A small servo motor turns a robot's forearm through a toothed belt. This part holds the motor on the elbow casting and lets a fitter tension the belt. Positions are from the motor's axis; u points along the belt toward the driven pulley, v across it.

- Motor: 60 mm square flange, pilot 50 × 3, four holes for M4 on a 70 circle, on the diagonals. Mass 1.7 kg.
- Casting: three M4 threads in one plane, at (u, v) = (16, 46), (−4, 46) and (6, −46).
- The motor's mounting face lies 4 mm behind that plane, and its belt starts 8 mm ahead of the same face.
- The motor must shift at least 2 mm each way along u.
- Peak motor torque is 3.8 N m, on a pulley of 21.5 pitch radius.
- Closed, dry space. Yearly need: 200.

With 4 mm between the motor's face and the casting's threads, a flat plate of that thickness fills the gap. It is laser-cut from mild steel and zinc plated, with no bends and no tool.

A 50.2 hole centres the motor's pilot, which is 3 high and so stays inside the plate. The four M4 threads are cut in the plate itself; 4 mm is one diameter of thread, and no nuts stand in the belt's way.

The three fixing holes are slots, 4.5 wide, that let the plate slide 2.5 each way along the belt. They sit in lugs that reach 54 above and below the axis, clear of the 60 mm motor, so a key gets to the screws from the motor's side.

At peak the belt's two strands differ by 3.8 / 0.0215 = 177 N. With the slack one kept at an eighth of the tight one, 25 N against 202, together they drag the motor with 227 N. Three M4 screws at about 3 kN each grip with some 1.3 kN, so the tension stays as set.

The part in build123d (millimetres):

```python
"""J4 motor plate."""

import math
from collections import namedtuple
from build123d import *

ELBOW_RISE = 200  # height of the forearm's axis, and of the motor's, above the elbow's
LEAD_IN = 0.5  # chamfer of seats and turned edges
Servo = namedtuple("Servo", "frame pilot pilot_height circle screw flange shaft collar reach key stator brake encoder")  # brake, encoder: (diameter, length)
WRIST_SERVO = Servo(60, 50, 3, 70, 4, 7, 14, 5.5, 22, 5, 60, (58, 26), (52, 22))
J4_MOTOR_X, J4_MOTOR_Y, J4_EARS = 204, -93, 46
PLATE_THICK = 4
DRILL_POINT = 140
Flat = namedtuple("Flat", "up level outline stock")  # an open face, milled over the rectangle or disc `outline`
Pocket = namedtuple("Pocket", "up level outline depth")  # a recess inside the corners (u, v, radius)
Bore = namedtuple("Bore", "up level spot d depth cored lead", defaults=(0, LEAD_IN))  # cored: its size before milling
Tapped = namedtuple("Tapped", "up level spots d thread through", defaults=(False,))
Spotfaced = namedtuple("Spotfaced", "up level spots d depth")  # flat seats for washers, in a cast face
Mouth = namedtuple("Mouth", "up level spot d depth angle")  # the long lead-in of a bore that an O-ring is pushed into
Disc = namedtuple("Disc", "spot d")
Slanted = namedtuple("Slanted", "place hole")  # holes given in the frame of a face that looks along no axis
WAYS = {s + a: Vector(*(int(s + "1") * (a == b) for b in "XYZ")) for s in "+-" for a in "XYZ"}
PITCH = {3: 0.5, 4: 0.7, 5: 0.8, 6: 1, 8: 1.25, 10: 1.5, 12: 1.75, 14: 2, 16: 2}  # ISO 261, coarse
TAP_DRILL = {3: 2.5, 4: 3.3, 5: 4.2, 6: 5, 8: 6.8, 10: 8.5, 12: 10.2, 14: 12, 16: 14}
CLEAR = {3: 3.4, 4: 4.5, 5: 5.5, 6: 6.6, 8: 9, 10: 11, 12: 13.5, 16: 18}  # ISO 273, medium


def point(up, level, spot=(0, 0)):
    place = list(spot[:2])
    place.insert("XYZ".index(up[1]), level)
    return Vector(*place)


def on(up, level, spot=(0, 0)):
    """The plane of a face, its normal pointing out of the metal."""
    return Plane(point(up, level, spot), x_dir=(0, 1, 0) if up[1] == "X" else (1, 0, 0), z_dir=WAYS[up])


def polar(radius, angle, centre=(0, 0)):
    return centre[0] + radius * math.cos(math.radians(angle)), centre[1] + radius * math.sin(math.radians(angle))


def ring(d, count, start=0, centre=(0, 0)):
    return [polar(d / 2, start + 360 * k / count, centre) for k in range(count)]


def block(u0, u1, v0, v1, radius=0):
    return [(u0, v0, radius), (u1, v0, radius), (u1, v1, radius), (u0, v1, radius)]


def turned_by(spots, angle, centre=(0, 0)):
    return [(*polar(math.hypot(u, v), angle + math.degrees(math.atan2(v, u)), centre), *rest) for u, v, *rest in spots]


def contour(corners, up="+Z", level=0):
    """A closed wire through corners (u, v, radius), on a face."""
    if isinstance(corners, Wire):
        return corners
    if isinstance(corners, Disc):
        return Wire.make_circle(corners.d / 2, on(up, level, corners.spot))
    spots, bends = [point(up, level, c) for c in corners], []
    for k, corner in enumerate(corners):
        here, radius = spots[k], corner[2] if len(corner) > 2 else 0
        a, b = (spots[k - 1] - here).normalized(), (spots[(k + 1) % len(spots)] - here).normalized()
        half = math.radians(a.get_angle(b)) / 2
        run, rise = radius / math.tan(half), radius / math.sin(half) - radius
        bends.append((here + a * run, here + (a + b).normalized() * rise, here + b * run) if radius else (here,))
    edges = []
    for bend, after in zip(bends, bends[1:] + bends[:1]):
        edges += [Edge.make_three_point_arc(*bend)] if len(bend) > 1 else []
        edges += [Edge.make_line(bend[-1], after[0])] if (bend[-1] - after[0]).length > 1e-4 else []
    return Wire(edges)


def prism(corners, axis, start, end):
    return Solid.extrude(Face(contour(corners, "+" + axis, start)), WAYS["+" + axis] * (end - start))


def rod(d, axis, start, end, spot=(0, 0)):
    return Solid.make_cylinder(d / 2, abs(end - start), on("+" + axis, min(start, end), spot))


def lathed(profile, axis="Z", spot=(0, 0)):
    """The half section (radius, length, corner radius), revolved about an axis."""
    return on("+" + axis, 0, spot) * Solid.revolve(Face(contour(profile, "+Y")), 360, Axis.Z)


def drill_depth(hole):
    """How deep the full diameter is drilled."""
    if isinstance(hole, Tapped):
        return hole.thread + (0.5 if hole.through else 3 * PITCH[hole.d])
    return hole.depth + hole.reamed


def removed(f):
    """The metal that a feature takes away."""
    if isinstance(f, Slanted):
        return [f.place * shape for shape in removed(f.hole)]
    sense = int(f.up[0] + "1")
    if isinstance(f, Flat):
        return [prism(f.outline, f.up[1], f.level, f.level + sense * (f.stock + 1))]
    if isinstance(f, Pocket):
        return [prism(f.outline, f.up[1], f.level - sense * f.depth, f.level + sense * 0.5)]
    if isinstance(f, Bore):
        mouth = [(f.d / 2, -f.lead), (f.d / 2 + f.lead, 0), (f.d / 2 + f.lead, 0.01)] if f.lead else [(f.d / 2, 0.01)]
        return [on(f.up, f.level, f.spot) * lathed([(0, -f.depth), (f.d / 2, -f.depth), *mouth, (0, 0.01)])]
    if isinstance(f, Mouth):
        rim = f.d / 2 + (f.depth + 1) * math.tan(math.radians(f.angle))
        return [on(f.up, f.level, f.spot) * lathed([(0, -f.depth), (f.d / 2, -f.depth), (rim, 1), (0, 1)])]
    if isinstance(f, Spotfaced):
        return [rod(f.d, f.up[1], f.level - sense * f.depth, f.level + sense, spot) for spot in f.spots]
    r, deep = (TAP_DRILL[f.d] if isinstance(f, Tapped) else f.d) / 2, drill_depth(f)
    side = [(0, -deep - r / math.tan(math.radians(getattr(f, "tip", DRILL_POINT) / 2))), (r, -deep)]
    if isinstance(f, Tapped):
        side += [(r, -f.thread - 0.1 * f.through), (f.d / 2, -f.thread - 0.1 * f.through), (f.d / 2, 0.01)]
    else:
        side += [(r, -f.sunk), (f.cbore / 2, -f.sunk), (f.cbore / 2, 0.01)] if f.cbore else [(r, 0.01)]
    shape = lathed([*side, (0, 0.01)])
    return [on(f.up, f.level, s) * shape for s in f.spots]


def machine(features):
    """Cuts faces, seats and holes from the part that is being built."""
    for f in features:
        add(removed(f), mode=Mode.SUBTRACT, clean=False)


def stadium(a, b, radius):
    """The corners of a slot from a to b."""
    heading = math.degrees(math.atan2(b[1] - a[1], b[0] - a[0]))
    return turned_by(block(-radius, math.dist(a, b) + radius, -radius, radius, radius), heading, a)


J4_PLATE_SCREWS = Tapped("-X", J4_MOTOR_X + PLATE_THICK, [(J4_MOTOR_Y + y, ELBOW_RISE + side * J4_EARS) for y, side in ((16, 1), (-4, 1), (6, -1))], 4, 10)
Blank = namedtuple("Blank", "thick outline openings tapped", defaults=((), ()))


def through(thick, spots, d):
    return Tapped("+Z", thick, spots, d, thick, True)


def motor_plate(outline, spots):
    """Slots let the motor slide 2.5 each way to tension its belt."""
    slots = [stadium((u - 2.5, v), (u + 2.5, v), CLEAR[4] / 2) for u, v in spots]
    return Blank(PLATE_THICK, outline, [Disc((0, 0), WRIST_SERVO.pilot + 0.2), *slots], [through(PLATE_THICK, ring(WRIST_SERVO.circle, 4, 45), WRIST_SERVO.screw)])


J4_MOTOR_PLATE = motor_plate([(-30, -30, 3), (-12, -54, 4), (25, -54, 4), (30, -30, 3), (30, 30, 3), (25, 54, 4), (-12, 54, 4), (-30, 30, 3)], [(y - J4_MOTOR_Y, z - ELBOW_RISE) for y, z in J4_PLATE_SCREWS.spots])
blank = J4_MOTOR_PLATE

with BuildPart() as plate:
    extrude(Face(contour(blank.outline), [contour(o) for o in blank.openings]), blank.thick, dir=(0, 0, 1))
    machine(blank.tapped)

result = plate.part
```
